When the robot's battery is slid in from the rear, something has to end its travel and hold it there.

The battery weighs 22.4 kg and is 300 mm wide. It rides on rails with its underside 16.5 mm above the hull's floor, which is 2.5 mm steel sheet. Its front face meets a rubber pad, 70 mm wide and 8 mm thick, that reaches from 21.5 to 47.5 mm above the floor. The pad needs a flat backing. Behind the battery, the closed hatch presses two more pads of 8 mm on its handles, squeezed by 1 mm, and so holds it against the stop.

The hardest push comes when the brakes lock and the tracks slide: at a friction of 0.8 that is 22.4 × 9.81 × 0.8 = 176 N, forward. The hatch's squeeze comes on top: the handles touch its pads over about 1400 mm², so with rubber of about 4 MPa it is at most 4 × 1400 × 1 / 8 = 700 N. Together that is 876 N. The space is inside a sealed hull, though condensation is possible. We build 30 robots a year with one battery each.

A single angle is enough: an upright behind the pad and a foot on the floor. It is laser-cut from 4 mm S235, folded once, then welded to the floor and powder-coated.

The upright is 48 mm high, just covering the pad, and 100 mm wide, so the 70 mm pad has 15 mm to spare at each side. The foot points toward the battery and lies under it, where 12.5 mm of height remains, so the stop takes up little floor in front.

The push acts 34.5 mm above the floor: 876 × 34.5 / 267 = 113 MPa at the bend, about half the 235 MPa at which S235 yields. The bend would yield at 235 × 267 / 34.5 = 1820 N, far more than a steady push by hand. But a battery run in at 0.5 m/s carries 2.8 J, and the pad, at about 900 N/mm, stops it with some 2250 N, which can bend the upright. It must be slid home gently. The foot reaches 40 mm from the upright's face, which keeps the lift at its far weld to about 760 N and spreads the load over the thin floor.

The part in CadQuery (millimetres):

```python
"""Battery stop."""

import cadquery as cq

BATTERY_STOP = (100, 40, 48)
BATTERY_STOP_T = 4

w, foot, h = BATTERY_STOP
t = BATTERY_STOP_T

# Section of a sheet of thickness t, with an inside radius of t
result = (
    cq.Workplane("YZ")
    .workplane(offset=-w / 2)
    .moveTo(-t, h)
    .lineTo(-t, 2 * t)
    .tangentArcPoint((t, 0), relative=False)
    .lineTo(foot, 0)
    .lineTo(foot, t)
    .lineTo(t, t)
    .tangentArcPoint((0, 2 * t), relative=False)
    .lineTo(0, h)
    .close()
    .extrude(w)
)
```
